The visible hood of a robot's dock surrounds two lift-out water tanks. It carries none of their weight. Datum: back plane X 0, centre Y 0, floor Z 0.

- Stands over the lower housing, 340 mm wide, top edge at Z 283. Forward of X −175 it stands over the bag cover, which pulls off to the front; its top edge is at Z 282.2 there. The front bows on a 1,000 mm radius to X −247.
- Tanks: 164 × 141 mm, centred on (−121, ±79.5), lifted straight up. Their lids reach X −212 to −30, Y ±158, Z 555.
- Each tank has a latch on its outer side, X −145 to −97, Z 504 to 553. Fingers must reach it from the side.
- Inside stands a tank well, carried on posts by the parts below, its rim at Z 484, with holes at (−100, ±159) and (−22, ±120).
- Status light: 2.9 × 11.9 mm, at the front, Y 133.5, Z 523.
- Total height at most 650 mm.
- Living-room appearance, splashes, daily handling.
- 400,000 a year.

A single deep hood has no seams on show. It runs from Z 283.6 to 559, leaving a 0.6 mm joint above the lower housing and 1.4 mm at the front, above the bag cover. Its front hides the lids by 4 mm.

Behind the front, the sides drop to a shoulder at Z 498. That is 6 mm below the latches, so a hand reaches them from the side. The top is open over both tanks, which lift straight out. Alone, this opening would leave the front end of the shoulder beside each tank thinning to a knife edge at X −147, close to the latch and hard to mould cleanly. Both ends are therefore cut square at X −138, where the shoulder is still 3 mm thick.

Walls are about 3 mm. Eleven shallow flutes, 1.15 mm deep, break up the broad front and still leave about 2.1 mm of wall. Draft of 0.55° lets the 275 mm depth leave the mould.

Four bosses under the shoulder reach down to the well's rim and take its screws from below, so none is visible. The slot for the light is the only side opening and needs the tool's one slide.

ABS gives a good moulded surface, and with no load from the tanks nothing stronger is needed.

CAD program (build123d, mm):

```python
"""Upper housing."""

import math
from build123d import *

def polar(radius, angle, centre=(0, 0)):
    return centre[0] + radius * math.cos(math.radians(angle)), centre[1] + radius * math.sin(math.radians(angle))


def both(*points):
    """The points on the left, then their mirror images on the right."""
    return [(x, side * y) for side in (1, -1) for x, y in points]


DOCK_WALL = 3
DRAFT = 0.6
SMALL, SCREW, LARGE = 2.2, 2.9, 3.5  # tapping screws
PILOT = {SMALL: 1.85, SCREW: 2.45, LARGE: 2.8}
DOCK_HALF = 170
DOCK_HEIGHT = 559
DOCK_FRONT = -247
FRONT_R, CORNER_R, BACK_R, FLUTES, FLUTE_W = 1000, 24, 12, 11, 26.8
SEAM = 283
SHOULDER = 498
SHOULDER_END = -138  # further forward its underside curves up
LED = (133.5, 523)
HOOD_SCREWS = both((-100, 159), (-22, 120))
TANKS = both((-121, 79.5))
TANK_SIZE = (164, 141)


def radial(angle, centre=(0, 0)):
    """A sketch plane that looks outward at that angle: x runs round, y is the height, z the radius."""
    return Plane((*centre, 0), (*polar(1, angle + 90), 0), (*polar(1, angle), 0))


def poly(*corners):
    """An outline through corners (x, y) or (x, y, radius)."""
    points, runs = [Vector(c[:2]) for c in corners], []
    for k, corner in enumerate(corners):
        here = points[k]
        if len(corner) < 3 or not corner[2]:
            runs.append([here])
            continue
        back, on = (points[k - 1] - here).normalized(), (points[(k + 1) % len(points)] - here).normalized()
        half = math.radians(back.get_angle(on)) / 2
        reach = corner[2] / math.tan(half)
        runs.append([here + back * reach, here + (back + on).normalized() * corner[2] * (1 / math.sin(half) - 1), here + on * reach])
    edges = []
    for run, following in zip(runs, runs[1:] + runs[:1]):
        if len(run) == 3:
            edges.append(Edge.make_three_point_arc(*run))
        if (following[0] - run[-1]).length > 1e-6:
            edges.append(Edge.make_line(run[-1], following[0]))
    face = Face(Wire(edges))
    return face if face.normal_at().Z > 0 else -face


def rect(x0, x1, y0, y1, r=0):
    return poly((x0, y0, r), (x1, y0, r), (x1, y1, r), (x0, y1, r))


def panel(centre, width, height, r=0, turn=0):
    return Pos(*centre) * Rot(0, 0, turn) * rect(-width / 2, width / 2, -height / 2, height / 2, r)


def disc(centre, d):
    return Pos(*centre) * Face(Wire.make_circle(d / 2))


def discs(centres, d):
    return [disc(c, d) for c in centres]


def drawn(sketch, z0, z1, taper=DRAFT, on=Plane.XY):
    """The sketch extruded from z0 to z1, narrowing on the way by its draft."""
    faces = [f for s in (sketch if isinstance(sketch, list) else [sketch]) for f in s.faces()]
    solids = []
    for face in faces:
        solid = extrude(Pos(0, 0, z0) * face, abs(z1 - z0), (0, 0, z1 - z0), mode=Mode.PRIVATE).solid()
        if taper:
            walls = [f for f in solid.faces() if f.bounding_box(optimal=False).size.Z > abs(z1 - z0) / 2]
            solid = solid.draft(walls, Plane((0, 0, z0), z_dir=(0, 0, z1 - z0)), taper)
        solids.append(on.location * solid)
    return solids


def pad(sketch, z0, z1, taper=DRAFT, on=Plane.XY):
    add(drawn(sketch, z0, z1, taper, on))


def pocket(sketch, z0, z1, taper=DRAFT, on=Plane.XY):
    cut(drawn(sketch, z0, z1, taper, on))


def cut(tools):
    add(tools, mode=Mode.SUBTRACT)


def holes(centres, d, z0, z1, on=Plane.XY):
    """Cored holes; the long ones have draft."""
    pocket(discs(centres, d), z0, z1, 0.55 if abs(z1 - z0) > 4 * d else 0, on)


def bosses(centres, z0, z1, screw=SCREW, floor=None):
    """Screw bosses from z0 to z1, with a pilot hole down to floor."""
    pad(discs(centres, 2.1 * screw + 0.02 * abs(z1 - z0)), z0, z1)
    holes(centres, PILOT[screw], z1, z0 if floor is None else floor)


def tower_plan(inset=0.0, back=0.0, lean=0.0):
    """The tower seen from above, with its bowed front; lean narrows it toward the front."""
    half = DOCK_HALF - inset
    sides = poly((back - inset, -half), (back - inset, half), (-300, half - lean), (-300, lean - half))
    plan = (sides & disc((DOCK_FRONT + FRONT_R, 0), 2 * (FRONT_R - inset))).face()
    plan = plan.fillet_2d(CORNER_R - inset, [v for v in plan.vertices() if v.X < -200 and abs(v.Y) > 100])
    return plan if back else plan.fillet_2d(BACK_R - inset, [v for v in plan.vertices() if v.X > -20])


def side_view(*corners, half=200):
    return drawn(poly(*corners), -half, half, 0, Plane.XZ)[0]


def hood_profile(drop=0.0):
    return side_view((-260, 270), (10, 270), (10, SHOULDER - drop), (-144 - drop / 2, SHOULDER - drop, 12 + drop), (-187 - drop / 2, DOCK_HEIGHT - drop, 12 - drop), (-260, DOCK_HEIGHT - drop))


def hood_body(inset=0.0):
    plan = tower_plan(inset)
    if not inset:
        step = math.degrees(FLUTE_W / FRONT_R)
        plan = (plan - discs([polar(FRONT_R + 68.7, 180 + step * (k - (FLUTES - 1) / 2), (DOCK_FRONT + FRONT_R, 0)) for k in range(FLUTES)], 139.7)).face()
    return drawn(plan, SEAM + 0.6 - inset, DOCK_HEIGHT + 5, 0.55)[0]


def led_slot():
    return drawn(panel((-LED[0], LED[1]), 3, 12, 1.4), 226, 250, 0, radial(180))


def hood_openings():
    x, half = TANKS[0][0], TANK_SIZE[0] / 2
    return (drawn(rect(x - half - 10.5, 10, -161.5, 161.5, 14), DOCK_HEIGHT + 1, SHOULDER)
            + drawn(rect(x - half - 1.5, x + half + 1.5, -151.5, 151.5, 14), SHOULDER + 1, SHOULDER - 4, 0)
            + drawn(rect(-160, SHOULDER_END, -160.8, 160.8), SHOULDER + 1, SHOULDER - 4, 0))  # ends the shoulder square beside each tank


with BuildPart() as hood:
    add(hood_body() & hood_profile())
    cut(hood_body(3.3) & hood_profile(DOCK_WALL))
    cut(hood_openings() + led_slot())
    bosses(HOOD_SCREWS, SHOULDER - 2, SHOULDER - 14, LARGE, SHOULDER - DOCK_WALL)

result = hood.part
```
